This arm joins a lumbar frame to a hip drive and carries the drive's reaction round the wearer's side. It lies in one plane through the hip axis: a is the distance out from the body's centre, b the distance from the hip axis.

1. Inner end: slides 30 mm outward in a sleeve along b = 208. The bore is 12.5 (along b) x 20.5 with 4.5 mm corner radii, and the sleeve ends at a = 97. Keep 50 mm of overlap at the widest.
2. A jaw presses its rear flat with 1,370 N between a = 75 and 93.
3. A fixed 3 mm screw at a = 48, from the rear, must limit the travel.
4. Outer end: a socket 12.3 (along a) x 20.3 with 4.5 mm corner radii, centred on a = 205, open at b = 79 and 32 deep, with a 3 mm cross pin along a, through its middle, at b = 62.
5. A lead with a 10.2 x 5.2 plug passes inside.
6. Torque at the sleeve: 17 N m reversing, 31 peak.

Needed: 1,200 a year.

Both sockets ask for a 12 x 20 mm rectangle with 4.5 mm corner radii, and the lead wants it hollow. With a 2 mm wall the bore is 8 x 16 mm, which passes the plug until the cross pin is in. The pin leaves only 6.5 x 8 mm on each side, so the lead must be threaded before the pin is pressed in, and the pin driven out to change the lead. At 31 N m the plain wall sees 31,000 / (2 x 170 x 2) = 46 MPa. 6061-T6 is light and can be anodised for sliding.

I bend it in two arcs, 50 degrees at 95 mm radius and 40 degrees at 150, with the 12 mm side in the bending plane, the easy way. The inner 83 mm stay straight. The tube starts at a = 14, so 53 mm still overlap at the widest setting.

A slot 33 mm long in the rear flat gives the 3 mm screw its 30 mm of travel. At the widest setting the slot's outer end comes under the jaw, where stress is highest, so I make it 5.5 mm wide: a round end of 2.75 mm radius is a milder notch than one that just fits the screw. That place still needs a fatigue test and a proof load.

The model, in OpenSCAD:

```openscad
/* Waist tube. */

$fn = 96;

eps = 0.01;

HIP_X = 194;
TUBE_REACH = 208;
SLIDE = 30;  // travel of each width slide

// the wall keeps the section's shape where the clamp takes the hip's torque
TUBE_W = 12;
TUBE_H = 20;
TUBE_R = 4.5;
TUBE_WALL = 2;

TUBE_BENDS = [[95, 50], [150, 40]];  // radius, angle
TUBE_START = 14;
TUBE_FOOT = 47;
TUBE_PIN = 62;
STOP_X = 48;
STOP_SLOT = 5.5;
NECK_Z = 11;

TUBE_X = HIP_X + NECK_Z;
TUBE_STRAIGHT = TUBE_X - TUBE_BENDS[0][0] * sin(TUBE_BENDS[0][1])
                - TUBE_BENDS[1][0] * (1 - sin(TUBE_BENDS[0][1]));

// Points of a rounded rectangle, counterclockwise.
function rounded_rectangle(w, h, r) = [
    for (q = [0:3], i = [0:$fn / 4])
        let (a = 90 * q + i * 360 / $fn,
             sx = (q == 0 || q == 3) ? 1 : -1,
             sy = q < 2 ? 1 : -1)
        [sx * (w / 2 - r) + r * cos(a), sy * (h / 2 - r) + r * sin(a)]
];

// Stations [x, y, angle of the outward normal], one per degree of bend;
// both ends run on by extra.
function tube_path(extra = 0) =
    let (r1 = TUBE_BENDS[0][0],
         r2 = TUBE_BENDS[1][0],
         turn = 90 - TUBE_BENDS[0][1],
         c1 = [TUBE_STRAIGHT, TUBE_REACH - r1],
         c2 = c1 + (r1 - r2) * [cos(turn), sin(turn)])
    [
        [TUBE_START - extra, TUBE_REACH, 90],
        for (i = [0:TUBE_BENDS[0][1]])
            let (a = 90 - i) [c1[0] + r1 * cos(a), c1[1] + r1 * sin(a), a],
        for (i = [1:TUBE_BENDS[1][1]])
            let (a = turn - i) [c2[0] + r2 * cos(a), c2[1] + r2 * sin(a), a],
        [TUBE_X, TUBE_FOOT - extra, 0]
    ];

module sweep(section, path) {
    n = len(section);
    m = len(path);
    polyhedron(
        points = [
            for (s = path, p = section)
                [s[0] + p[0] * cos(s[2]), s[1] + p[0] * sin(s[2]), p[1]]
        ],
        faces = [
            [for (i = [0:n - 1]) i],
            for (j = [0:m - 2], i = [0:n - 1], half = [0, 1])
                let (a = j * n + i, b = j * n + (i + 1) % n)
                half == 0 ? [a, a + n, b + n] : [a, b + n, b],
            [for (i = [0:n - 1]) m * n - 1 - i]
        ],
        convexity = 6
    );
}

module stop_slot() {
    travel = SLIDE + 3 - STOP_SLOT;
    translate([STOP_X - SLIDE / 2, 0])
        hull()
            for (side = [-1, 1])
                translate([side * travel / 2, 0])
                    circle(d = STOP_SLOT);
}

difference() {
    sweep(rounded_rectangle(TUBE_W, TUBE_H, TUBE_R), tube_path());
    sweep(rounded_rectangle(TUBE_W - 2 * TUBE_WALL, TUBE_H - 2 * TUBE_WALL, TUBE_R - TUBE_WALL),
          tube_path(eps));

    // stop slot through the rear wall
    translate([0, TUBE_REACH + TUBE_W, 0])
        rotate([90, 0, 0])
            linear_extrude(TUBE_W)
                stop_slot();

    // cross pin in the outer socket
    translate([TUBE_X - TUBE_W, TUBE_PIN, 0])
        rotate([90, 0, 90])
            cylinder(d = 3, h = 2 * TUBE_W);
}
```
